- Covers the live heater terminals along the front edge of a 3,000 mm hot plate, and sheds spilled solder into a trough below and in front.
- Datums: the plate's front edge, and the underside of the terminal tray.
- The tray's front face stands 48.5 mm out. It has seven M4 threads, 18 mm up, at a pitch of 450 mm from the middle.
- The plate's edge has a slot from 87 to 93 mm up. A sponge strip begins 5 mm inside it and should be squeezed by 2 mm. The plate grows along this joint, so metal must not bind there.
- Heater heads reach 84 mm up, within 10 mm of the plate.
- A 1.52 mm sheet closes each end; all must stay within the plate's length.
- The trough's outer wall begins 124 mm out.
- It carries only its own weight. The plate is at 200 °C; molten indium and isopropanol reach the surface.
- It comes off for work on the terminals. 20 a year.

Solder must run away from the plate, and nothing may drip on the terminals. One 1.52 mm sheet of 304, laser-cut and folded once, gives a front and a top with no seam between them. It is passivated, as indium and isopropanol touch it bare, and 20 a year need no tooling.

- **Top:** it slopes 5° down towards the front, so solder runs off 50 mm out from the plate, over the trough. It also clears the heater heads by about 4 mm.
- **Rear edge:** it reaches 7 mm into the plate's slot, 5 mm to the sponge and 2 mm into it. About 2 mm stays free above and below, so the plate can slide past.
- **Front:** 86 mm high to the corner, lying flat on the tray's face. Seven 4.5 mm holes take the M4 screws.
- **Length:** 2,995 mm. With both end sheets that makes 2,998 mm, 1 mm inside each end of the plate.

The model, in build123d:

```python
"""Terminal cover. y = 0 is its front face, 50 mm out from the plate's edge, and y runs towards the plate; z = 0 is the tray's underside."""

import math
from build123d import *

SHEET = 1.52
BEND_R = SHEET
LONG_R = 4.5
CLEAR = {3: 3.1, 4: 4.5, 5: 5.5, 6: 6.6, 8: 9, 10: 11, 20: 20.5}
FRAME_W = 1000
PLATE_L = 3000
DUCT_W, DUCT_Z, COVER_H, COVER_SLOPE, COVER_INSET = 50, 662, 86, 5, 1
COVER_L = PLATE_L - 2 * (COVER_INSET + SHEET)
COVER_ENTRY = 7
COVER_SCREW_X, COVER_SCREW_Z = [450 * k for k in range(-3, 4)], 680
CAB_FRONT = -FRAME_W / 2


def fitted(x, z, y=CAB_FRONT):
    """The place of something on an upright face that looks to the front."""
    return Location((x, y, z), (90, 0, 0))


def folded(points, radius=BEND_R, thick=SHEET):
    """Section of folded sheet about its middle line."""
    with BuildSketch() as section:
        with BuildLine():
            FilletPolyline(*points, radius=radius + thick / 2)
        trace(line_width=thick)
    return section.sketch


def cover_top(y, under=0):
    """A point of the top, which slopes, and sheds solder into the trough."""
    slope = math.radians(COVER_SLOPE)
    return y, COVER_H + y * math.tan(slope) - under / math.cos(slope)


def cover_section():
    half = SHEET / 2
    return [(half, 0), cover_top(half, half), cover_top(DUCT_W + COVER_ENTRY, half)]


with BuildPart() as cover:
    extrude(Plane.YZ * folded(cover_section(), LONG_R), COVER_L / 2, both=True)
    with Locations(*[fitted(x, COVER_SCREW_Z - DUCT_Z, 0) for x in COVER_SCREW_X]):
        Hole(CLEAR[4] / 2)

result = cover.part
```
